This plate lies across the rear of a walking robot, on top of two struts, and holds the drives that swing the two rear legs. One is needed.

Datum: midway between the leg axes, x forward. Bushes 7.04 mm across stand 2.5 mm out of the struts at y = +46 and -46.
- Each gearmotor hangs below, its shaft 27 mm from its leg axis, at x = 22.9, y = +31.7 and -31.7. It has a 4 mm boss and two M1.6 screws 9 mm apart, square to the line from the leg axis. Its 10 mm shaft must reach at least 7 mm above the plate.
- A bearing block above each motor takes two 2.2 mm screws from below, 8 mm apart and 7.6 mm beyond the shaft.
- A 3 mm peg circles each leg axis at 15 mm radius, centred 40 degrees inward from straight ahead. Stop it at 28 degrees either way, against 1.08 N m.
- Upright ribs 5 mm thick have tabs from y = 68 to 84 on both sides.
- A circuit board stands on two M2.5 studs at y = +16.5 and -16.5.

The next plate begins at x = 44.5.

Nearly everything here is a hole pattern in one plane, so I laser-cut 2.5 mm ABS sheet and ream the bush seats in a jig. At that thickness the plate is flush with the bushes, and 7.5 mm of motor shaft stands above it.

The outline follows the jobs. It is 182 mm long to carry the rib tabs, with lobes ahead of the leg axes for the motors and a 14 mm waist between. The lobes stay within x = 37.5, which leaves 7 mm to the next plate.

The stops are arc slots 3.5 mm wide. Their end centres lie 27 degrees from the middle; the 0.25 mm of play at the peg's radius adds the last degree. At 1.08 N m the peg presses with 1.08 / 0.015 = 72 N. On 3 x 2.5 mm that is 9.6 MPa, which ABS can take.

Rib slots have 0.2 mm of play for bonding. The motor's boss sits in a 4.1 mm hole.

CAD program (FreeCAD, mm):

```python
"""Rear hip plate."""

import math

import FreeCAD as App
import Part
from FreeCAD import Vector

HIP_Y = 46
LEGS = [  # name, row, side, neutral bearing from +x, bearing as it stands
    ("right rear", -1, -1, -140, -143), ("right middle", 0, -1, -90, -84), ("right front", 1, -1, -40, -29),
    ("left rear", -1, 1, 140, 164), ("left middle", 0, 1, 90, 114), ("left front", 1, 1, 40, 23)]
SIDES = (-1, 1)
SWING = 25
OVERRUN = 3
BAR_T = 5
PLATE_T = 2.5
OUTRIGGER, HIP_ROOT, WAIST = [(5, 91), (15, 55)], [(12.5, 31)], (7, 17)  # half widths along a hip plate
MOTOR_LOBE = [(28, 46), (37.5, 31.5), (29, 18.5)]  # its flank round a swing motor
RIB_TAB = (68, 84)
TAB_PLAY = 0.2
N20_PITCH = 9
N20_BOSS = 4
CLEAR = {1.6: 1.8, 2: 2.2, 2.2: 2.4, 2.5: 2.7, 3: 3.2}
MODULE = 0.5
PINION_TEETH = 12
WHEEL_TEETH = 96
CENTRES, MOTOR_SKEW = MODULE * (PINION_TEETH + WHEEL_TEETH) / 2, 32  # the motor lies so far inward from the strut's line
BRIDGE_SCREWS = [(-4, 7.6), (4, 7.6)]
STOP_R = 15
STOP_PEG_D = 3
MOTOR_HOLE = N20_BOSS + 0.1
SWING_BUSH_D = 7
INTERFACE_SCREW_Y = {-1: 16.5, 0: 14}
Z = Vector(0, 0, 1)


def motor_bearing(row, side):
    """From a swing axis to its motor: inward, and towards the tail but for the rear pair."""
    return -side * (MOTOR_SKEW if row < 0 else 180 - MOTOR_SKEW)


def on_motor_seats(row, *points):
    """Places on a hip plate, given about each of its motors with y pointing away from the wheel."""
    places = [motor_seat(row, side).multVec(Vector(*point, 0)) for side in SIDES for point in points]
    return [(p.x, p.y) for p in places]


def motor_seat(row, side):
    swing_axis = App.Placement(Vector(0, side * HIP_Y, 0), App.Rotation(Z, motor_bearing(row, side)))
    return swing_axis * App.Placement(Vector(CENTRES, 0, 0), App.Rotation(Z, -90))


def hole(x, y, d):
    return Part.makeCylinder(d / 2, PLATE_T + 2, Vector(x, y, -1))


def arc_slot(centre, radius, start, sweep, width):
    """Cutter for a round-ended slot along an arc, angles in degrees."""
    def at(r, angle, along=0):
        a = math.radians(angle)
        return centre + Vector(r * math.cos(a) - along * math.sin(a), r * math.sin(a) + along * math.cos(a), -1)

    end, middle = start + sweep, start + sweep / 2
    inner, outer = radius - width / 2, radius + width / 2
    arcs = [
        Part.Arc(at(outer, start), at(outer, middle), at(outer, end)),
        Part.Arc(at(outer, end), at(radius, end, width / 2), at(inner, end)),
        Part.Arc(at(inner, end), at(inner, middle), at(inner, start)),
        Part.Arc(at(inner, start), at(radius, start, -width / 2), at(outer, start))]
    return Part.Face(Part.Wire([arc.toShape() for arc in arcs])).extrude(Vector(0, 0, PLATE_T + 2))


MOTOR_SCREWS = [(side * N20_PITCH / 2, 0) for side in SIDES]
row = -1

ahead = [*OUTRIGGER, *MOTOR_LOBE, WAIST]
behind = [*OUTRIGGER, *HIP_ROOT, WAIST]
front, back = ([(x, -y) for x, y in half] + half[::-1] for half in (ahead, behind))
outline = [Vector(x, y, 0) for x, y in front + [(-x, -y) for x, y in back]]
plate = Part.Face(Part.makePolygon(outline + outline[:1])).extrude(Vector(0, 0, PLATE_T))
corners = [e for e in plate.Edges if abs(e.Vertexes[0].Z - e.Vertexes[-1].Z) > PLATE_T / 2]
plate = plate.makeFillet(2, corners)

cuts = []
for _, leg_row, side, neutral, _ in LEGS:
    if leg_row == row:
        cuts.append(arc_slot(Vector(0, side * HIP_Y, 0), STOP_R, neutral + 180 - SWING - OVERRUN + 1,
                             2 * (SWING + OVERRUN - 1), STOP_PEG_D + 0.5))

tab_w, tab_l = BAR_T + TAB_PLAY, RIB_TAB[1] - RIB_TAB[0] + TAB_PLAY
for side in SIDES:
    cuts.append(Part.makeBox(tab_w, tab_l, PLATE_T + 2,
                             Vector(-tab_w / 2, side * sum(RIB_TAB) / 2 - tab_l / 2, -1)))
    cuts.append(hole(0, side * HIP_Y, SWING_BUSH_D))
    cuts.append(hole(0, side * INTERFACE_SCREW_Y[row], CLEAR[2.5]))

for points, d in (([(0, 0)], MOTOR_HOLE), (MOTOR_SCREWS, CLEAR[1.6]), (BRIDGE_SCREWS, CLEAR[2.2])):
    cuts += [hole(x, y, d) for x, y in on_motor_seats(row, *points)]

result = plate.cut(cuts)
Part.show(result)
```
